The moving jaw of a 1 t plate clamp turns on a 15.8 mm shaft. Take the shaft's centre as datum, x toward the plate, y up, jaw shut.

The fixed jaw's face stands at x = 39. Plate of 0 to 22 mm must be gripped against it, and a 68 degree turn must clear everything beyond x = 15. Two links, 20.2 mm apart, pull on a 13.9 mm pin at (-24.9, 20.1). They pull up and toward the plate, 29 degrees from upright when shut and 32 on 22 mm plate. The upward part is 9.81 kN, and half of it hangs on this jaw as plate weight.

The squeeze must be at least 1.5 times the load. Three times the load must not break the jaw. Plate surfaces reach 35 HRC. On 22 mm plate, a spring 17.5 mm across runs between the links from (-30, 6) to (-12, 98), and must pass. 4,000 a year.

I use a toothed arc of 31 mm radius about (8, 21). It just reaches x = 39 when shut, and at 68 degrees it is back at x = 14.5. Its contact stays above the shaft, so a slipping plate tightens it. On 22 mm plate the squeeze is lowest: (23.0 + 0.5 x 17)/17.6 = 1.8 times the load.

The teeth must bite and the body must not snap, hence 16MnCr5, forged, milled and case hardened. Tooth pitch is 3 mm. The 15 gaps form three groups of five, each facing one way, so a group is cut in one direction.

The cam is 14 mm thick and fits between the links. At mid-thickness the metal round the shaft's 16 mm bore is 5 mm, and round the pin's 14 mm bore 4 mm; draft and edge rounding take about 1 mm off that at the faces. That thin wall is the weak spot, since the links pull across it on thin plate, so a 12 mm fillet backs it. The tip is cut back and rounded to pass the spring. Three times the load remains to be tested.

The part in FreeCAD (millimetres):

```python
"""Cam."""

import FreeCAD as App
import Part
from FreeCAD import Vector
from math import acos, asin, atan2, cos, degrees, radians, sin, tan


def polar(radius, angle):
    return Vector(radius * cos(radians(angle)), radius * sin(radians(angle)), 0)


DRAFT = 6
SHAFT_HOLE = 16
TOOTH_LAND = 0.4
CAM_T, CAM_R, CAM_CENTRE = 14, 31, Vector(8, 21, 0)
HUB_R, BOSS_R, CRANK, CRANK_ANGLE = 13, 11, 32, 141
TIP_ANGLE, TIP_R = 25, 3.5  # the tip is cut back to pass the spring on thick plate
BACK_ANGLE, BACK_R, CAM_STOCK, CAM_EDGE_R = -12, 12, 1, 2  # a wide fillet backs the wall of the link pin's bore
TOOTH_STEP = 5.5  # degrees, for a pitch of 3
TOOTH_GROUPS = {3: range(-2, 3), -25: range(-7, -2), -52: range(-12, -7)}  # the way that each group of gaps faces
CRANK_HOLE = 14


def bearing(vector):
    return degrees(atan2(vector.y, vector.x))


CRANK_AT = polar(CRANK, CRANK_ANGLE)


def heel_angle(radius):
    """Where the flat from the hub meets an arc of that radius about the cam's centre."""
    return bearing(CAM_CENTRE) - 90 - degrees(asin((radius - HUB_R) / CAM_CENTRE.Length))


def cam_forging():
    """The cam as forged, with stock on both faces and on the arc."""
    radius = CAM_R + CAM_STOCK + 1
    heel, belly = heel_angle(radius), CRANK_ANGLE + degrees(acos((HUB_R - BOSS_R) / CRANK))
    tip, back = CAM_CENTRE + polar(radius, TIP_ANGLE), CRANK_AT + polar(BOSS_R, BACK_ANGLE)

    # the fillets at both ends of the straight from back to tip
    slope = bearing(tip - back)
    normal = polar(1, slope + 90)
    tip_reach, back_reach = radius - TIP_R, BOSS_R + BACK_R
    tip_end = slope + degrees(asin(((tip - CAM_CENTRE).dot(normal) - TIP_R) / tip_reach))
    back_end = slope + degrees(asin(((back - CRANK_AT).dot(normal) + BACK_R) / back_reach))
    tip_centre = CAM_CENTRE + polar(tip_reach, tip_end)
    back_centre = CRANK_AT + polar(back_reach, back_end)

    # centre, radius, start and end of each arc; the radius of a hollow arc is negative
    arcs = [
        (Vector(0, 0, 0), HUB_R, belly, heel + 360),
        (CAM_CENTRE, radius, heel, tip_end),
        (tip_centre, TIP_R, tip_end, slope + 90),
        (back_centre, -BACK_R, slope + 90, back_end),
        (CRANK_AT, BOSS_R, back_end, belly),
    ]
    height = CAM_T / 2 + CAM_STOCK
    inset = height * tan(radians(DRAFT))

    def slant(centre, arc_radius, angle):
        """The foot and the top of the drafted wall at that angle of an arc."""
        return centre + polar(arc_radius, angle), centre + polar(arc_radius - inset, angle) + Vector(0, 0, height)

    walls = []
    for arc, following in zip(arcs, arcs[1:] + arcs[:1]):
        centre, arc_radius, start, end = arc
        line = Part.LineSegment(*slant(centre, arc_radius, start)).toShape()
        walls.append(line.revolve(centre, Vector(0, 0, 1), end - start))

        # a straight wall where the next arc starts further on
        foot, top = slant(centre, arc_radius, end)
        next_foot, next_top = slant(*following[:3])
        if (next_foot - foot).Length > 0.001:
            walls.append(Part.Face(Part.makePolygon([foot, next_foot, next_top, top, foot])))

    caps = []
    for level in (0, height):
        rim = [edge for wall in walls for edge in wall.Edges if abs(edge.CenterOfMass.z - level) < 0.001]
        caps.append(Part.Face(Part.Wire(rim)))

    shell = Part.Shell(walls + caps)
    shell.sewShape()
    half = Part.Solid(shell)
    half = half.makeFillet(CAM_EDGE_R, [edge for edge in half.Edges if edge.CenterOfMass.z > height - 0.001])
    return half.fuse(half.mirror(Vector(0, 0, 0), Vector(0, 0, 1)))


def tooth_root(gap, facing):
    """The root of a gap whose flanks, square to each other, end at the lands of the teeth beside it."""
    land = degrees(TOOTH_LAND / 2 / CAM_R)
    low, high = (polar(CAM_R, angle - facing) for angle in (gap * TOOTH_STEP + land, (gap + 1) * TOOTH_STEP - land))
    root = Vector((low.x + high.x - high.y + low.y) / 2, (low.y + high.y - high.x + low.x) / 2, 0)
    return CAM_CENTRE + polar(root.Length, bearing(root) + facing)


def through(wire):
    """A prism on that outline, well past both faces of the cam."""
    return Part.Face(wire).extrude(Vector(0, 0, 2 * CAM_T)).translated(Vector(0, 0, -CAM_T))


heel = heel_angle(CAM_R)
arc_start, arc_middle, arc_end = (
    CAM_CENTRE + polar(CAM_R, angle) for angle in (heel, (heel + TIP_ANGLE + 5) / 2, TIP_ANGLE + 5)
)
arc = Part.Arc(arc_start, arc_middle, arc_end).toShape()
surround = Part.makePolygon(
    [arc_end, Vector(60, 60, 0), Vector(60, -30, 0), polar(HUB_R, heel) - polar(10, heel + 90), arc_start]
)
waste = through(Part.Wire([arc] + surround.Edges))
tooth_gaps = []
for facing, gaps in TOOTH_GROUPS.items():
    for root in (tooth_root(gap, facing) for gap in gaps):
        tooth_gaps.append(
            through(Part.makePolygon([root, root + polar(4, facing - 45), root + polar(4, facing + 45), root]))
        )
waste = waste.multiFuse(tooth_gaps)

result = (
    cam_forging()
    .common(Part.makeBox(200, 200, CAM_T, Vector(-100, -100, -CAM_T / 2)))
    .cut(waste)
    .cut(Part.makeCylinder(SHAFT_HOLE / 2, 2 * CAM_T, Vector(0, 0, -CAM_T)))
    .cut(Part.makeCylinder(CRANK_HOLE / 2, 2 * CAM_T, CRANK_AT - Vector(0, 0, CAM_T)))
    .removeSplitter()
)
Part.show(result)
```
